Top, sides and back of a module's port on a switch board. In mm: back from mouth, up from board, sideways from centre, left seen from front.
- Port 18.65x8.8, floor 0.6 up, 58.3 deep; panel opening 20.0x10.15.
- Module 18.35x8.5: stopped at 47.9 (60 N); side pockets caught at 18.0, 3.95 up (125 N pull, 6 N release each).
- 1.05 plated holes, unsoldered: left 9.5, at 13.225, 22.225, 31.225, 40.225, 50.925; right, 4.5 further back; ±3.6 at 58.425.
- Floor's windows, tops 3.15 up: left 26.7, 35.7; right 31.2, 40.2.
- Floor: under the walls to 9.3, then turned up outside them between the pins; ends at 44.2.
- Heat sink: boss 13.9 wide, 16.9 to 47.75; base front at 13.5.
- Clip's windows, lower edges 5.93 up, at 22.1 and 42.1: 26 N upward.
- Light pipe's toe, 1.1x1.0, 11.05 up, at 12.5: 10 N rearward.
- Rear barbed arms, 0.9x2.2, at ±3.8, 6.85 up.
- Spring tails 0.9 wide, pitch 2.9, at 8.3.
- Indoors; 200,000 yearly.

Port and panel opening leave 0.675 mm a side for wall and earthing springs, so I fold the piece from 0.25 mm strip. Half-hard stainless 304, yielding at 760 MPa, lets the latches be part of the walls. At 200,000 a year a progressive die pays.

Each latch is a tongue 8 mm long and 3 mm wide, leaning 4° in. Moving it 0.5 mm takes about 2.2 N at 565 MPa. In a 125 N pull it carries 62.5 N end-on, against about 240 N to buckle.

The stop is a 10 mm tab folded from the roof behind the sink's window. Two more tabs stand 0.15 mm before the sink's base and keep it from being dragged forward. A third, with an eye, takes the light pipe's toe.

Small lances in the walls catch the floor and, pointing down, the clip. The rear wall's flaps fold over the sides and catch on lances too. Twelve needle-eye pins, 1.24 mm wide, grip the holes without solder.

CAD program (CadQuery, mm):

```python
"""Shell. The mouth is at x = 0 and back is -x; z = 0 is the cage's underside, 0.35 above the board; left, seen from the front, is -y."""

from math import cos, radians, sin
import cadquery as cq

T, R = 0.25, 0.25  # strip, and inside radius of its folds
LAP, RELIEF, CORNER = 0.02, 0.15, 0.15  # play in a lap, run-out past a fold, radius of punched corners
EDGE_BREAK = 0.05  # brushed onto the cut edges of shell and floor: a fifth of the strip
PORT_W, PORT_H = 18.65, 8.8  # QSFP cage, SFF-8436
SIDE, ROOF = PORT_W / 2 + T, PORT_H + 2 * T
STOP_X, STOP_W, STOP_DROP = -47.9, 10, 1.4  # a QSFP module's nose is 48.2 or more from its stop face
LATCH_X, LATCH_Z, LATCH_L, LATCH_W, LATCH_ANGLE = STOP_X + 29.9, 3.6, 8, 3, 4  # QSFP latch
REAR_X = STOP_X - 10.4 - T  # room for the QSFP connector, which is 5.35 high
WINDOW_X, WINDOW_W, REAR_FOLD_W = -16.5, 14.2, 17.4
SLIT, LANCE_R = 0.3, 1  # round each lanced tab, and at its root
LOCK_Z, LOCK_L, LOCK_W, LOCK_ANGLE, LOCK_PLAY = 2.6, 1.4, 1.2, 17, 0.2
HOOK_Z, HOOK_L, HOOK_W, HOOK_ANGLE, HOOK_SPAN = 5.6, 1.7, 2.2, 15, 20
FLAP_TOP, FLAP_STEP, FLAP_NARROW, FLAP_WIDE = 8.5, 4.7, 1.5, 4.6
FLAP_LOCK_X, FLAP_LOCK_Z = REAR_X + 3.3, 2.3
NEAR, FAR = -1, 1
PEG_X, PIN_PITCH = REAR_X + T / 2 + 10.6, 9  # the footprint's datum: the connector's pegs, 10.6 before the rear pins
PIN_XS = {NEAR: [PEG_X + 7.6 + i * PIN_PITCH for i in (3, 2, 1, 0)] + [PEG_X - 3.1]}
PIN_XS[FAR] = [x - PIN_PITCH / 2 for x in PIN_XS[NEAR]]
STANDOFF, TAIL, REAR_PIN_SPAN = 0.35, 2.05, 7.2
LEG_W, NECK_W, PIN_W, TIP_W, EYE_W, EYE_L = 2, 0.8, 1.25, 0.5, 0.5, 1.4  # needle eye
NOSE_X = -9.3
FLOOR_X = -44.2
FINGER_PITCH = 2.9
WIDE_FINGERS = 6
SIDE_FINGERS = 3
BAND = 1.2
SLOT_X, SLOT_L, SLOT_W = -8.3, 1.4, 1.2  # windows in which the fingers' tongues slide
SINK_FRONT = -13.5
FIN_W = 1
CHANNEL = 3.05
ROW_T, ROW_PITCH, ROW_GROUPS = 1.2, 2.8, (4, 5, 6)
GROOVE_W = 2.8
ROW_XS = [SINK_FRONT - (sum(ROW_GROUPS[:g]) + i) * ROW_PITCH - g * (GROOVE_W + ROW_T - ROW_PITCH)
          for g, rows in enumerate(ROW_GROUPS) for i in range(rows)]  # front face of each row of the heat sink's pins
GROOVE_XS = [ROW_XS[sum(ROW_GROUPS[:g])] + GROOVE_W / 2 for g in (1, 2)]
BOSS_PLAY = 0.15
BUFFER_X, BUFFER_Y, BUFFER_W, BUFFER_H = SINK_FRONT + BOSS_PLAY, 6.3, 2.4, 1.3  # tabs of the roof that hold the heat sink as a module is drawn out
CLIP_X = sum(GROOVE_XS) / 2
ROD_PITCH = CHANNEL + FIN_W
PLAY = 0.15
STAPLE_X = -12.5
STAPLE_W = 3
STAPLE_H = 2.6
TOE_W = 1.3
TOE_Z = 0.9
TOE_H = 1
SCREEN_TOP = 7.6
ARM_T = 0.9
ARM_H = 2.2
BARB = 0.55
ARM_Y = ROD_PITCH + (ARM_T - BARB) / 2  # outer face of each rear arm, from which its barb stands out
X, Y, Z = cq.Vector(1, 0, 0), cq.Vector(0, 1, 0), cq.Vector(0, 0, 1)


def bent(start, heading, toward, width, flat=0, angle=90, radius=R, end=0):
    """A strip whose middle runs from start through a flat and a fold of that inside radius to a last flat."""
    a = radians(angle)

    def on_fold(r, turn):
        return flat + r * sin(turn), radius + T / 2 - r * cos(turn)

    strip = (
        cq.Workplane(cq.Plane(start, heading, heading.cross(toward)))
        .moveTo(flat, -T / 2)
        .threePointArc(on_fold(radius + T, a / 2), on_fold(radius + T, a))
    )
    if end:
        strip = strip.line(end * cos(a), end * sin(a))
    strip = strip.line(-T * sin(a), T * cos(a))
    if end:
        strip = strip.line(-end * cos(a), -end * sin(a))
    strip = strip.threePointArc(on_fold(radius, a / 2), on_fold(radius, 0))
    if flat:
        strip = strip.lineTo(0, T / 2).lineTo(0, -T / 2)
    return strip.close().extrude(width / 2, both=True)


def punch(places, length, width):
    """Openings with rounded corners, through a strip whose middle is the workplane."""
    slug = cq.Workplane().box(length, width, T).edges("|Z").fillet(CORNER).val()
    return places.eachpoint(lambda loc: slug.moved(loc), True)


def lance(tip, heading, toward, length, width, angle):
    """The opening in a wall, and the tab that leans out of it and reaches as far as tip."""
    root = cq.Vector(tip) - heading * (length + SLIT)
    middle = cq.Workplane(cq.Plane(root, heading, toward)).center(length / 2 + SLIT, 0)
    opening = punch(middle, length + 2 * SLIT, width + 2 * SLIT)
    flat = (length - (LANCE_R + T) * sin(radians(angle))) / cos(radians(angle))
    return opening, bent(root, heading, toward, width, SLIT, angle, LANCE_R, flat)


def upright(x, y, width, height):
    """The opening in the roof, and the tab that stands up out of it with its rear face at x."""
    root = cq.Vector(x + T + R + RELIEF, y, ROOF - T / 2)
    length = RELIEF + height + 2 * SLIT
    opening = punch(cq.Workplane(origin=root - X * (length / 2)), length, width + 2 * SLIT)
    return opening, bent(root, -X, Z, width, RELIEF, 90, R, height - R)


def board_pin():
    """A leg that stands on the board, with its needle-eye pin."""
    eye_z = -STANDOFF - TAIL / 2
    half = [(LEG_W / 2, T + R), (LEG_W / 2, -STANDOFF), (NECK_W / 2, -STANDOFF), (PIN_W / 2, eye_z), (TIP_W / 2, -STANDOFF - TAIL)]
    eye = cq.Workplane().center(0, eye_z + EYE_W / 4).slot2D(EYE_L, EYE_W, 90).extrude(T / 2, both=True)
    return (
        cq.Workplane()
        .polyline([(-u, v) for u, v in half] + half[::-1])
        .close()
        .extrude(T / 2, both=True)
        .edges("|Z and (not >Y)")
        .fillet(CORNER)
        .cut(eye)
        .val()
    )


def lock_xs(side):
    """The floor's locks lie behind the latch, midway between the pins."""
    return [x - PIN_PITCH / 2 for x in PIN_XS[side][1:3]]


def shell_stamping():
    """Roof, side walls and rear wall, as they leave the die."""
    wall_y, roof_z, fold_z = SIDE - T / 2, ROOF - T / 2, ROOF - T - R
    wall_end, flap_y, flap_h = REAR_X + T + R + RELIEF, SIDE + LAP - R, FLAP_TOP + STANDOFF
    pin, lances = board_pin(), [upright(STAPLE_X, 0, STAPLE_W, STAPLE_H)]

    # roof, with the heat sink's window and the module's stop
    window_end = STOP_X - T - R - RELIEF
    window = cq.Workplane(origin=((WINDOW_X + window_end) / 2, 0, roof_z))
    slots = cq.Workplane(origin=(SLOT_X, 0, roof_z)).rarray(1, FINGER_PITCH, 1, WIDE_FINGERS)
    shell = (
        cq.Workplane(origin=(wall_end / 2, 0, roof_z))
        .box(-wall_end, PORT_W - 2 * R, T)
        .cut(punch(window, WINDOW_X - window_end, WINDOW_W))
        .cut(punch(slots, SLOT_L, SLOT_W))
        .union(bent((window_end, 0, roof_z), X, -Z, STOP_W, RELIEF, 90, R, STOP_DROP - R))
    )

    # rear wall, down to the board, with two pins and the windows for the barbed arms
    rear_x = REAR_X + T / 2
    rear_pins = cq.Workplane("YZ", origin=(rear_x, 0, 0)).rarray(REAR_PIN_SPAN, 1, 2, 1)
    arms = cq.Workplane("YZ", origin=(rear_x, 0, SCREEN_TOP - ARM_H / 2)).rarray(2 * ARM_Y - ARM_T - BARB, 1, 2, 1)
    rear = (
        cq.Workplane(origin=(rear_x, 0, flap_h / 2 - STANDOFF))
        .box(T, 2 * flap_y, flap_h)
        .union(rear_pins.eachpoint(lambda loc: pin.moved(loc), True))
        .cut(punch(arms, ARM_T + BARB + 2 * PLAY, ARM_H + 2 * PLAY))
    )
    shell = shell.union(bent((wall_end, 0, roof_z), -X, -Z, REAR_FOLD_W, RELIEF, 90, R, fold_z - FLAP_TOP)).union(rear)

    for s in (NEAR, FAR):
        y, out = s * wall_y, Y * s
        # side wall: it stands on the floor at the nose, clears the floor's tabs behind that, and stands on the board beside the connector
        rear_step = min(FLOOR_X - SLIT, PIN_XS[s][3] + LEG_W / 2)
        pins = cq.Workplane("XZ", origin=(0, y, 0)).pushPoints([(x, 0) for x in PIN_XS[s]])
        slots = cq.Workplane("XZ", origin=(SLOT_X, y, ROOF / 2)).rarray(1, FINGER_PITCH, 1, SIDE_FINGERS)
        wall = (
            cq.Workplane("XZ", origin=(0, y, 0))
            .polyline([(0, fold_z), (wall_end, fold_z), (wall_end, -STANDOFF), (rear_step, -STANDOFF), (rear_step, T + R),
                       (NOSE_X, T + R), (NOSE_X, T), (0, T)])
            .close()
            .extrude(T / 2, both=True)
            .union(pins.eachpoint(lambda loc: pin.moved(loc), True))
            .cut(punch(slots, SLOT_L, SLOT_W))
        )
        shell = shell.union(bent((wall_end / 2, s * (PORT_W / 2 - R), roof_z), out, -Z, -wall_end)).union(wall)

        # flap of the rear wall, folded over the side wall
        lap_y = s * (wall_y + T + LAP)
        lock_window = cq.Workplane("XZ", origin=(FLAP_LOCK_X - LOCK_L / 2, lap_y, FLAP_LOCK_Z))
        flap = (
            cq.Workplane("XZ", origin=(REAR_X, lap_y, 0))
            .polyline([(T + R, -STANDOFF), (FLAP_WIDE, -STANDOFF), (FLAP_WIDE, FLAP_STEP),
                       (FLAP_NARROW, FLAP_STEP), (FLAP_NARROW, FLAP_TOP), (T + R, FLAP_TOP)])
            .close()
            .extrude(T / 2, both=True)
            .edges("|Y and (not <X)")
            .fillet(2 * CORNER)
            .cut(punch(lock_window, LOCK_L + 2 * LOCK_PLAY, LOCK_W + 2 * SLIT))
        )
        shell = shell.union(bent((rear_x, s * flap_y, flap_h / 2 - STANDOFF), out, X, flap_h)).union(flap)

        # latch, clip hooks, floor locks, flap lock and the heat sink's buffer
        lances.append(lance((LATCH_X, y, LATCH_Z), -X, -out, LATCH_L, LATCH_W, LATCH_ANGLE))
        lances += [lance((CLIP_X + e * HOOK_SPAN / 2, y, HOOK_Z), -Z, out, HOOK_L, HOOK_W, HOOK_ANGLE) for e in (-1, 1)]
        lances += [lance((x, y, LOCK_Z), Z, out, LOCK_L, LOCK_W, LOCK_ANGLE) for x in lock_xs(s)]
        lances.append(lance((FLAP_LOCK_X, y, FLAP_LOCK_Z), X, out, LOCK_L, LOCK_W, LOCK_ANGLE))
        lances.append(upright(BUFFER_X, s * BUFFER_Y, BUFFER_W, BUFFER_H))

    for opening, _ in lances:
        shell = shell.cut(opening)
    for _, tab in lances:
        shell = shell.union(tab)

    # eye of the light pipe's staple
    eye = cq.Workplane("YZ", origin=(STAPLE_X + T / 2, 0, ROOF + TOE_Z + TOE_H / 2))
    return shell.cut(punch(eye, TOE_W + PLAY, TOE_H + 2 * PLAY))


stamping = shell_stamping()
outside = cq.Vertex.makeVertex(-BAND, 0, ROOF)

faces = stamping.faces().vals()
beside = {}
for face in faces:
    for edge in face.Edges():
        beside.setdefault(edge.hashCode(), []).append(face)
skin, rim = [min(faces, key=lambda face: face.distance(outside))], []
for face in skin:
    for edge in face.Edges():
        a, b = beside[edge.hashCode()]
        middle = edge.positionAt(0.5)
        if a.normalAt(middle).dot(b.normalAt(middle)) < cos(radians(1)):
            rim.append(edge)
        else:
            skin += [other for other in (a, b) if other not in skin]

result = stamping.newObject(rim).chamfer(EDGE_BREAK)
```
